Design the arm that carries one motor of a low-priced quadcopter; 40,000 a year, half of them left-handed. Taking the motor axis as datum, the motor's M3 screws lie on 16 or 19 mm circles or a 16 mm square, and its shaft end needs a 7 mm hole. Two flat plates grip the root from 170 mm inboard, with M3 screws on the centre line at 178.2 mm and, 0.9 mm to one side, at 191.9 mm; an M2 board screw passes at 199.3 mm. On the other side a brace takes M3 screws 84.8 and 92.8 mm inboard, 8.5 mm off the centre line. Four roots meet at the frame's centre, 213.3 mm inboard and 1.5 mm toward the brace's side, each within its own quadrant, whose axes lie 38.5° and 51.5° from the arm. The motor lifts with 30 N, and the arm must not shade nearby antennas.

Lift on a long cantilever sets the section. Phenolic laminate is cheap and lets radio through, and routing gives the whole outline in one set-up. Since every hole goes straight through, the same piece turned over is the other hand.

The arm is 16 x 7.5 mm. At the outer root hole the stress is 30 x 178 / (12.8 x 7.5² / 6) = 45 MPa, against about 100 MPa at failure. It bends about 12 mm at full thrust, which is the price of this material.

Four slots at 45°, with centres from 8 to 11.3 mm radius, take all three motor patterns. The pad round them has four lobes, with three notches between.

The brace's screws would fall on the arm's edge, 8 mm out, so a lug widens it to 12.5 mm there. The root ends in a point with faces 0.1 mm inside its quadrant, and its tip is cut off.

CAD program (CadQuery, mm):

```python
"""Arm."""

import math
import cadquery as cq

ARM_T = 7.5
M3_CLEAR = 3.2
M2_CLEAR = 2.2
CORNER_R = 1.5                      # smallest routed inside corner
MOTOR_X, MOTOR_Y = 166, 134
ARM_ANGLE = 38.5
ARM_W = 16
SHAFT_HOLE = 7
MOTOR_SLOT = (8, 11.3)              # radii: M3 motor patterns on 16 and 19 circles and on a 16 square
LOBE_NOTCH = 10.7
LOBE_SHOULDER = (4.5, 14.9)
LOBE_TIP = 12.7
LOBE_HEEL = (-12, 13)
NECK_X = -17
LUG_HOLES = (-84.8, -92.8)
LUG_OFFSET = 8.5
LUG_H = 12.5                        # from the arm's centre line
LUG_TOP = (-83, -94.5)
LUG_FOOT = (-76, -102)
ROOT_BOLT = -178.2
ROOT_GAP = 0.2                      # between neighbouring roots
ROOT_TIP = 4                        # the four cut tips leave a hole for leads
STACK = 30.5                        # 30.5 x 30.5 M3 flight controller
MINI_STACK = 20                     # 20 x 20 M2 boards
ARM_PLANE = cq.Plane((MOTOR_X, MOTOR_Y, 0), (math.cos(math.radians(ARM_ANGLE)), math.sin(math.radians(ARM_ANGLE)), 0), (0, 0, 1))


def on_arm(x, y):
    """A point of the frame's plan, in the rear right arm's coordinates."""
    return ARM_PLANE.toLocalCoords(cq.Vector(x, y, 0)).toTuple()[:2]


def edge_y(x, offset):
    """The frame's y, at x, of a line that runs `offset` behind the rear right arm's centre line."""
    angle = math.radians(ARM_ANGLE)
    return MOTOR_Y - (MOTOR_X - x) * math.tan(angle) + offset / math.cos(angle)


def pair(x, y):
    return [(x, y), (-x, y)]


def four(x, y):
    return pair(x, y) + pair(x, -y)


def both_ends(half):
    """A whole outline from its half on +y."""
    return [*half, *[(x, -y, *rest) for x, y, *rest in reversed(half) if y]]


def rounded(corners):
    """The sketch inside corners (x, y, radius)."""
    points = [corner[:2] for corner in corners]
    sketch = cq.Sketch().polygon([*points, points[0]])
    for x, y, radius in corners:
        if radius:
            sketch = sketch.vertices(cq.selectors.NearestToPointSelector((x, y, 0))).fillet(radius).reset()
    return sketch


STACK_BOLTS = four(STACK / 2, STACK / 2)
MINI_HOLES = four(MINI_STACK / 2, MINI_STACK / 2)
MOTOR_PAD = both_ends([(NECK_X, ARM_W / 2, 7), (*LOBE_HEEL, 4), (-LOBE_SHOULDER[0], LOBE_SHOULDER[1], 3.5), (0, LOBE_NOTCH, CORNER_R),
                       (*LOBE_SHOULDER, 3.5), (LOBE_TIP, LOBE_TIP, 2.5), (*LOBE_SHOULDER[::-1], 3.5), (LOBE_NOTCH, 0, CORNER_R)])

half, gap = ARM_W / 2, ROOT_GAP / 2
lug = [(LUG_FOOT[0], -half, 8), (LUG_TOP[0], -LUG_H, 4), (LUG_TOP[1], -LUG_H, 4), (LUG_FOOT[1], -half, 8)]
side_x = (gap - edge_y(0, -half)) / math.tan(math.radians(ARM_ANGLE))
root = [on_arm(side_x, gap), on_arm(ROOT_TIP, gap), on_arm(gap, ROOT_TIP), on_arm(gap, edge_y(gap, half))]

result = (
    cq.Workplane("XY")
    .placeSketch(rounded([*MOTOR_PAD, *lug, *[(*corner, 1) for corner in root]]))
    .extrude(ARM_T)
    .faces(">Z").workplane(origin=(0, 0, ARM_T))
    .polarArray(sum(MOTOR_SLOT) / 2, 45, 360, 4)
    .slot2D(MOTOR_SLOT[1] - MOTOR_SLOT[0] + M3_CLEAR, M3_CLEAR)
    .cutThruAll()
    .pushPoints([(0, 0)])
    .hole(SHAFT_HOLE)
    .pushPoints([*[(x, -LUG_OFFSET) for x in LUG_HOLES], (ROOT_BOLT, 0), on_arm(*STACK_BOLTS[0])])
    .hole(M3_CLEAR)
    .pushPoints([on_arm(*MINI_HOLES[0])])
    .hole(M2_CLEAR)
)
```
